- One half of a robot's upper arm. It takes the shoulder gear's torque, 37 N·m peak, and carries the elbow.
- Shoulder axis = Z, arm along X. The other half meets it at z = 0; this half lies at negative z.
- Shoulder barrel: 72 mm across, ending at z = -29.5. Its gear flange, 40 mm across, faces out at z = -31, with six M4 threads on a 32 mm circle.
- A 59.5 mm cap, 3 mm deep, covers the joint outside.
- The arm swings 130° each way from hanging in line with a 72 mm round link, the drop link. To pass between the ears, this has flats at z = ±29.5 up to 62 mm from the shoulder axis, and widens from there to full round at 110 mm.
- Elbow barrel: 72 mm, axis at x = 270. Its tang, 29.9 mm wide, reaches 64 mm back, 16° towards +Y. It rests at z = -12, with 5.5 mm holes 52 mm out, ±8.5 mm.
- The forearm turns beyond z = -30 there.
- Other half: 5.5 mm holes at (76, -2), (84, 26); 4.03 mm pin holes at (90, -11), (204, -3).
- Four cores, up to 1.7 mm thick, pass inside. 60 a year.

An open half can be hollowed by an ordinary mill, and 60 a year don't pay for a casting tool. I mill it from 6061: first the skin on a carrier, then the inside in soft jaws.

The ear over the gear is 7 mm thick. The cap's recess takes 3 mm and the flange's pilot 1 mm, which leaves 3 mm for six countersunk M4 heads, 2.5 mm high. At 37 N·m each screw holds 37 / (6 × 0.016) = 385 N. A notch behind the ear clears the round link by 1.5 mm at both ends of the swing.

The hollow runs from x = 92 to 200 with walls of about 3 mm. Both halves together make a tube about 62 mm across, stressed to only 5 MPa.

At the elbow a socket 30 mm wide takes the tang, with each flank held to ±0.025 mm. Two M5 threads in its floor clamp the tang. Two deeper ones near the shoulder, and two 4 mm dowel holes, join the halves. A groove leads the cores from the gear's centre into the hollow.

The part in CadQuery (millimetres):

```python
"""Upper arm near."""

import math
import cadquery as cq

PITCH = {5: 0.8}
CLEAR = {4: 4.5}
SUNK_HEAD = {4: (8.96, 2.48)}  # countersunk heads: across, high
PIN_PRESS = 0.02
DROP_D = 72

FLANGE_D = 40
OUT_PCD, OUT_M, COUNT = 32, 4, 6
BARREL_D = 72
HALF = 30  # between the middle of a hinge and its ears
RING_D = 58  # bore of the cap's O-ring
RECESS_D = RING_D + 1.6
PILOT = 1  # depth of an output flange in its recess
TUBE_D = 10
EAR_T = 7
EAR_EDGE = 1
CAP_T = 3
GROOVE_W = 6
GROOVE_T = 3
WAY_W = 12.5
UPPER_ARM = 270
SOCKET_W, TANG_L, TANG_Z, TANG_R, TANG_ANGLE = 30, 64, (-12, 21), 4.5, 164
TANG_SCREWS = [(52, -8.5), (52, 8.5)]
TANG_NIP = 0.03  # the upper arm's socket is so much shallower than the tang, so that its screws clamp it
UPPER_ROWS = [(0, -30, 32, 35.5, 4), (40, -26, 36, 35.5, 3.4), (70, -21, 40, 34.5, 2.5), (110, -15, 46, 31.5, 2.15), (150, -11, 51, 30.5, 2.1),
              (185, -10, 52, 30, 2.15), (218, -13, 44, 29, 2.5), (256, -20, 29, 28, 3)]
UPPER_ROOM, UPPER_DOME, UPPER_WALL, UPPER_WAY = (92, 200), 22, 3, 8.5
NOSE_SCREWS, UPPER_DOWELS, DOWEL_D, DOWEL_L = [(76, -2), (84, 26)], [(90, -11), (204, -3)], 4, 16
PITCH_RANGE = (-130, 130)


def polar(r, angle):
    return r * math.cos(math.radians(angle)), r * math.sin(math.radians(angle))


def turn(point, angle, about=(0, 0)):
    c, s = polar(1, angle)
    return about[0] + c * point[0] - s * point[1], about[1] + s * point[0] + c * point[1]


def spin(profile):
    """Revolves a profile of (radius, z) about Z."""
    return cq.Workplane("XZ").polyline(profile).close().revolve(360, (0, 0, 0), (0, 1, 0))


def slot(r0, r1, width, z, height):
    """A slot along the cable's way, between two distances from the hinge."""
    plane = cq.Plane(origin=(0, 0, z), xDir=(*polar(1, UPPER_WAY), 0), normal=(0, 0, 1))
    return cq.Workplane(plane).center((r0 + r1) / 2, 0).slot2D(r1 - r0 + width, width).extrude(height)


def row_at(rows, x):
    """The row at x, on curves that pass through the given rows and never overshoot them."""
    rates = [[(v - u) / (b[0] - a[0]) for u, v in zip(a, b)] for a, b in zip(rows, rows[1:])]
    slopes = [rates[0], *([2 * p * q / (p + q) if p * q > 0 else 0 for p, q in zip(a, b)] for a, b in zip(rates, rates[1:])), rates[-1]]
    k = max(i for i in range(len(rows) - 1) if rows[i][0] <= x + 1e-9)
    h = rows[k + 1][0] - rows[k][0]
    t = (x - rows[k][0]) / h
    return [(1 + 2 * t) * (1 - t) ** 2 * a + t * (1 - t) ** 2 * h * p + t * t * (3 - 2 * t) * b + t * t * (t - 1) * h * q
            for a, b, p, q in zip(rows[k], rows[k + 1], slopes[k], slopes[k + 1])]


def section(x, front, back, half, full):
    """A closed oval across X, between an ellipse and a rounded square."""
    points = []
    for k in range(24):
        c, s = polar(1, 15 * k + 30)
        r = (abs(c) ** full + abs(s) ** full) ** (-1 / full)
        points.append(cq.Vector(x, (front + back) / 2 + r * c * (back - front) / 2, r * s * half))
    return cq.Wire.assembleEdges([cq.Edge.makeSpline(points, periodic=True, parameters=list(range(25)))])


def skin(rows, count):
    """A link's smooth outer body, lofted through even sections."""
    return cq.Solid.makeLoft([section(*row_at(rows, rows[-1][0] * k / count)) for k in range(count + 1)])


def hollow():
    """The room inside the arm, domed at both ends."""
    sections = []
    for k in range(25):
        t = (1 - math.cos(math.pi * (k + 0.5) / 25)) / 2
        x, front, back, half, full = row_at(UPPER_ROWS, UPPER_ROOM[0] + t * (UPPER_ROOM[1] - UPPER_ROOM[0]))
        f = math.sqrt(1 - (1 - min(x - UPPER_ROOM[0], UPPER_ROOM[1] - x, UPPER_DOME) / UPPER_DOME) ** 2)
        middle, deep = (front + back) / 2, f * ((back - front) / 2 - UPPER_WALL)
        sections.append(section(x, middle - deep, middle + deep, f * (half - UPPER_WALL), full))
    return cq.Solid.makeLoft(sections)


# The near half of the body
near = cq.Workplane("XY", origin=(0, 0, -100)).box(800, 400, 100, centered=(True, True, False))
arm = cq.Workplane(obj=skin(UPPER_ROWS, 16)).intersect(near)

# The notch lets the drop link come to the ends of the pitch range
face, r = HALF + EAR_T, BARREL_D / 2
swing, reach = 180 - PITCH_RANGE[1], DROP_D / 2 + 1.5
apex = reach / math.sin(math.radians(swing))
notch = [turn((90, 0), -swing, (apex, 0)), (apex, 0), turn((90, 0), swing, (apex, 0))]
arm = arm.cut(
    cq.Workplane("XY", origin=(0, 0, -HALF))
    .polyline([(-r, notch[0][1]), *notch, (-r, notch[-1][1])]).close()
    .extrude(2 * HALF)
)

# The ear at -Z bolts to the gear
ear = cq.Workplane("XY", origin=(0, 0, -face)).circle(r).extrude(EAR_T).edges("<Z").fillet(EAR_EDGE)
cap_r, flange_r = RECESS_D / 2, FLANGE_D / 2
cap_recess = spin([(0, CAP_T - face), (cap_r, CAP_T - face), (cap_r, 0.3 - face), (cap_r + 0.3, -face), (0, -face)])
flange_recess = spin([(0, -HALF), (flange_r + 0.3, -HALF), (flange_r, -HALF - 0.3), (flange_r, -HALF - PILOT), (0, -HALF - PILOT)])
arm = (
    arm.union(ear)
    .cut(cap_recess)
    .cut(flange_recess)
    .cut(cq.Workplane("XY", origin=(0, 0, -face)).circle(TUBE_D / 2).extrude(face))
    .cut(slot(0, cap_r - 6, GROOVE_W, -face, EAR_T))
    .cut(slot(flange_r + 1 + WAY_W / 2, 54, WAY_W, -HALF - GROOVE_T, HALF + GROOVE_T))
)
ear_floor = cq.Plane(origin=(0, 0, CAP_T - face), xDir=(*polar(1, UPPER_WAY), 0), normal=(0, 0, -1))
arm = (
    arm.copyWorkplane(cq.Workplane(ear_floor))
    .polarArray(OUT_PCD / 2, 180 / COUNT, 360, COUNT)
    .cskHole(CLEAR[OUT_M], SUNK_HEAD[OUT_M][0], 90)
)

# The hollow, and the socket for the tang
side = SOCKET_W / 2
socket = (
    cq.Workplane("XY", origin=(0, 0, TANG_Z[0]))
    .polyline([(28, side + 6), (28, -side - 6), (37, -side), (TANG_L + 1, -side), (TANG_L + 1, side), (37, side)]).close()
    .extrude(TANG_Z[1] - TANG_Z[0] - TANG_NIP)
    .edges("|Z").edges(">X").fillet(TANG_R)
    .rotate((0, 0, 0), (0, 0, 1), TANG_ANGLE)
    .translate((UPPER_ARM, 0, 0))
)
arm = (
    arm.cut(cq.Workplane(obj=hollow()))
    .cut(cq.Workplane("XY", origin=(UPPER_ARM, 0, 0)).circle((BARREL_D + 0.4) / 2).extrude(DROP_D, both=True))
    .cut(socket)
    .cut(slot(50, 106, 8.5, -20, 20))
)

# Threads, each with its drilled end, and reamed dowel holes
tang_points = [turn(p, TANG_ANGLE, (UPPER_ARM, 0)) for p in TANG_SCREWS]
drill_d, runout = 5 - PITCH[5], 3 * PITCH[5]
result = (
    arm.copyWorkplane(cq.Workplane("XY", origin=(0, 0, TANG_Z[0])))
    .pushPoints(tang_points).hole(5, 9.5)
    .pushPoints(tang_points).hole(drill_d, 9.5 + runout)
    .copyWorkplane(cq.Workplane("XY"))
    .pushPoints(NOSE_SCREWS).hole(5, 21.5)
    .pushPoints(NOSE_SCREWS).hole(drill_d, 21.5 + runout)
    .pushPoints(UPPER_DOWELS).hole(DOWEL_D - PIN_PRESS, DOWEL_L / 2)
)
```
